- Caps each end of an outdoor insulator's core and carries the steel plate that holds a live contact and a line terminal.
- Datum: the end face of the insulator's silicone housing, which is 40 mm across.
- Core: a 30 mm glass-epoxy rod that stands 33 mm out of the housing. Water must never reach it.
- Plate: lies 19 mm from the rod's axis and must not turn about it.
- Saddle: 30 mm wide, with a round seat of 19.9 mm radius. It bears opposite the plate, centred 23 mm from the datum.
- Load: 200 N across the rod, at a terminal up to 93 mm from the datum.
- Make 40,000 a year, two for each insulator.
- Sun, rain and dirt for twenty years, -30 to +40 °C.

Water in the rod's end would ruin the insulator, so the fitting is a closed cup with 12 mm of solid steel beyond the rod.

- **Neck:** 34 mm across, reaching 8 mm back under the silicone, which seals the mouth. Even if the neck took the whole line pull, 200 N x 93 mm / 1,520 mm³ is only 12 MPa.
- **Body:** 39.8 mm across and 45 mm long, so the saddle bears on steel over its full width.
- **Flat:** milled 19 mm from the axis and about 12 mm wide. It stops the plate turning, which a plain round would leave to friction.
- **Hold on the rod:** crimped from a bore 0.2 mm over size, with a chamfered mouth. The dies leave a low seam on each side, a quarter turn from the flat and clear of plate and saddle.

Mild steel bar turns easily and yields under the crimp without cracking. The part is galvanised before crimping, with the socket open and hung to fill and drain: in a plugged one, trapped air and damp could burst out in the zinc at about 450 °C. The socket is finish-bored to 30.2 mm afterwards, which clears out the zinc so that the rod still enters.

The model, in CadQuery:

```python
"""End fitting. As crimped: the dies leave a seam along each side."""

import cadquery as cq

RUBBER_L = 290
FITTING_D, FITTING_L, FITTING_FLAT, FITTING_CHAMFER, CRIMP_SEAM = 39.8, 45, 19, 2, (22, 0.4, 1)
ROD_D, ROD_L, NECK_D, NECK_L, MOUTH_CHAMFER = 30, 356, 34, 8, 0.8
SOCKET_L = (ROD_L - RUBBER_L) / 2


def end_fitting(slack):
    bore, neck, outside = [(d + slack) / 2 for d in (ROD_D, NECK_D, FITTING_D)]
    body = (
        cq.Workplane("XY")
        .polyline([
            (-NECK_L + MOUTH_CHAMFER, bore), (SOCKET_L, bore), (SOCKET_L, 0), (FITTING_L, 0),
            (FITTING_L, outside - FITTING_CHAMFER), (FITTING_L - FITTING_CHAMFER, outside),
            (0, outside), (0, neck), (-NECK_L, neck), (-NECK_L, bore + MOUTH_CHAMFER),
        ])
        .close()
        .revolve(360, (0, 0, 0), (1, 0, 0))
    )
    # the flat keeps the plate from turning
    flat = (
        cq.Workplane("XY", origin=(0, 0, FITTING_FLAT + slack / 2))
        .box(3 * FITTING_L, FITTING_D, FITTING_D, centered=(True, True, False))
    )
    return body.cut(flat)


length, height, width = CRIMP_SEAM
seams = (
    cq.Workplane("XY")
    .pushPoints([(length / 2, -FITTING_D / 2), (length / 2, FITTING_D / 2)])
    .box(length, 2 * height, width)
)

result = end_fitting(0).union(seams)
```
